Warm air from a robot's electronics has to leave through the rear shell without turning back inside. The fan is 80 mm square, with its corners rounded to 4 mm, and 25 mm deep, fixed to the frame, and moves about 30 m³/h. The shell is removable, and the last 70 mm of its way on is a straight rearward-to-forward move along the fan's axis. Its inside is round about an upright axis 115 mm ahead of the fan's outlet face, with a radius of 134 mm at 44 mm above the fan's centre and 139 mm at 44 mm below. Seven outlet slots, 72 x 6 mm at 10 mm pitch, are centred on the fan. The air is only a few kelvin above the room's, and the yearly need is 50.

The duct must part from the fan whenever the shell comes off, so it belongs to the shell and only slips over the fan. Its end has to follow a surface curved both ways. At 50 a year, powder-printed PA12 gives that shape without a tool.

The opening is 82 mm square, 1 mm clear of the fan on each side, and overlaps it by 5 mm. The gap is about 320 mm², a ninth of the slots' 2,970 mm², so little air turns back, and no seal has to be lined up blind.

The walls are 3 mm thick, which gives the adhesive a 3 mm land all round where the duct meets the shell. The slots, 72 mm wide and 66 mm high together, lie wholly inside the opening.

The model, in CadQuery:

```python
"""Fan duct, drawn where it sits in the robot: z = 0 is the floor, x = y = 0 the shell's upright axis, and +y points to the rear.
The fan's centre lies at x = 0, z = 566, and its outlet face at y = 115."""

import math
import cadquery as cq

wall = 3  # of the formed shells
waist_r = 137
shoulder_r, shoulder_z = 169, 373
waist_z, waist_bend = 525, 900
fan_z = 566
fan_w = 80
fan_t = 25
hat_y = 90


def body_form(depth=0):
    """The pedestal's flared waist round the fan, that deep under the skin."""
    lean = math.atan2(shoulder_r - waist_r, waist_z - shoulder_z)
    bottom, top = 500, waist_z + waist_bend * math.tan(lean / 2)  # the bend runs out into the upright at the top

    def skin(z):
        return waist_r + waist_bend - math.sqrt((waist_bend + depth) ** 2 - (top - z) ** 2)

    middle = (bottom + top) / 2
    return (
        cq.Workplane("XZ")
        .moveTo(0, bottom)
        .lineTo(skin(bottom), bottom)
        .threePointArc((skin(middle), middle), (skin(top), top))
        .lineTo(0, top)
        .close()
        .revolve(360, (0, 0), (0, 1))
    )


def prism(width, radius, start, end):
    """A rounded square bar along y, centred on the fan."""
    return (
        cq.Workplane("XZ", origin=(0, start, fan_z))
        .rect(width, width)
        .extrude(start - end)
        .edges("|Y")
        .fillet(radius)
    )


def make_fan_duct():
    """Bonded round the outlet; it slips over the fan as the rear shell goes on."""
    mouth, start = fan_w + 2, hat_y + fan_t - 5
    return (
        prism(mouth + 2 * 3, 5 + 3, start, 160)
        .intersect(body_form(wall))
        .cut(prism(mouth, 5, start, 160))
    )


result = make_fan_duct()
```
